A camera gimbal hangs under a drone on soft rubber balls between two plates. If a ball lets go, two of these parts must catch the gimbal; in normal flight they mustn't touch it. The upper plate is fixed, 1.5 mm thick, with a 3.4 mm hole for an M3 screw that reaches 6.5 mm below its underside. The lower plate, also 1.5 mm thick, has its top face 23 mm under that underside, and an 11 mm hole in line. It may move about 2 mm sideways and 3 mm down on the balls. What hangs there weighs about 1.3 kg, with shocks of 2 g. Below the lower plate, a motor's side stands 14 mm from the hole's axis, and 24 mm down an arm sweeps past. Yearly need: 120.

To catch without touching, the part is a headed pin that hangs from the upper plate through the lower one. Its 6 mm stem leaves 2.5 mm all round in the 11 mm hole, more than the sideways movement. The head starts 28.5 mm down, which is 4 mm under the lower plate, so the balls can stretch their 3 mm freely.

The head is 15 mm across and overlaps the hole's edge by 2 mm when centred. It is 2 mm thick, and clears both the motor and the sweeping arm.

Load doesn't set the stem. A 2 g shock on 1.3 kg is only 26 N, but the gimbal falls 4 mm before the head stops it. If the plates then bend by 0.5 mm, the pull peaks at 2 x 12.8 N x 4.5 / 0.5, about 230 N. All on one pin, that is 11 MPa in the metal round the thread, or about 100 MPa if the plate lands on one edge of the head, 7.5 mm off the axis; 6061-T6 bears 240 MPa before it yields. The M3 thread sets the stem, 9 mm deep from the top, so that the screw never bottoms.

It is turned from 6061 bar, tapped and parted off in one holding, then faced at the head and anodised.

The model, in CadQuery:

```python
"""Drop pin. Hangs from the upper damper plate through the lower one, which it doesn't touch while the dampers hold."""

import cadquery as cq

PITCH = {2: 0.4, 2.5: 0.45, 3: 0.5, 4: 0.7}
PILOT_EXTRA = 1  # a tap drill goes this much deeper than the thread
EDGE = 0.3
SHEET = 1.5
POST_D = 6
POST_THREAD = 9
DAMPER_GAP = 23
DROP_HEAD = (15, 2)
DROP_PLAY = 4
DROP_PIN_L = DAMPER_GAP + SHEET + DROP_PLAY


def half_section(points):
    """The sketch that a revolve turns, from (diameter, z) corners."""
    return cq.Workplane("XZ").polyline([(d / 2, z) for d, z in points]).close()


def tapped(part, d, depth):
    """A blind thread and the drill's run-out under it."""
    return (
        part.faces(">Z").workplane(origin=(0, 0, 0)).hole(d, depth)
        .faces(">Z").workplane(origin=(0, 0, 0)).hole(d - PITCH[d], depth + PILOT_EXTRA)
    )


DROP_PIN = [(0, 0), (POST_D - 2 * EDGE, 0), (POST_D, -EDGE), (POST_D, -DROP_PIN_L), (DROP_HEAD[0], -DROP_PIN_L), (DROP_HEAD[0], EDGE - DROP_PIN_L - DROP_HEAD[1]),
            (DROP_HEAD[0] - 2 * EDGE, -DROP_PIN_L - DROP_HEAD[1]), (0, -DROP_PIN_L - DROP_HEAD[1])]

pin = half_section(DROP_PIN).revolve(360, (0, 0, 0), (0, 1, 0))
pin = tapped(pin, 3, POST_THREAD)

result = pin
```
